Six of these lugs, equally spaced on the end disc of a roller's drum, catch a hand-worked parking pin; we need 1,200 a year. Measured from the drum's axis and the disc's outer face, the 30 mm pin is centred at radius 103. Its end, chamfered 2 mm, stands 22 mm off the disc when locked and 42 mm when drawn, and its sleeve ends 41 mm off. A machined hub seat reaches out to radius 82, and the drum's shell begins at radius 165. If someone drives off with the pin in, both drums' motors load one lug with 860 N m, or 8.35 kN at the pin. Mud packs round it.

The lug must overlap the locked pin and let the drawn one pass. At 35 mm high it overlaps the pin by 13 mm, 11 of them behind the chamfer, and clears the sleeve by 6 and the drawn pin by 7.

It is 40 mm long radially, which covers the 30 mm pin and still fits between hub seat and shell. The thickness of 20 mm follows from bending: even with the load at the very top, 8,350 × 35/(40 × 20²/6) = 110 MPa at the root, well inside S355.

A plain block cut from 20 mm plate and welded on does the job. The two outer corners are rounded 5 mm.

CAD program (build123d, mm):

```python
"""Parking stop. y = 0 lies on the disc's outer face; x runs radially from the lug's middle, which stands at radius 105, and z through its thickness."""

from build123d import *

STOP_LUG = (40, 35, 20)


def outline(*corners, ease=fillet):
    """A polygon; a third number rounds that corner."""
    area = sum(a[0] * b[1] - b[0] * a[1] for a, b in zip(corners, corners[1:] + corners[:1]))
    with BuildSketch() as s:
        Polygon(*[c[:2] for c in (corners if area > 0 else corners[::-1])], align=None)
        for x, y, size in (c for c in corners if len(c) > 2):
            ease(s.vertices().sort_by_distance((x, y, 0))[0], size)
    return s.sketch


def mirrored(*half):
    """Corners on the +x side, and their images on the other."""
    return [*half, *[(-c[0], *c[1:]) for c in half[::-1]]]


with BuildPart() as p:
    radial, high, thick = STOP_LUG
    extrude(outline(*mirrored((radial / 2, 0), (radial / 2, high, 5))), thick)

result = p.part
```
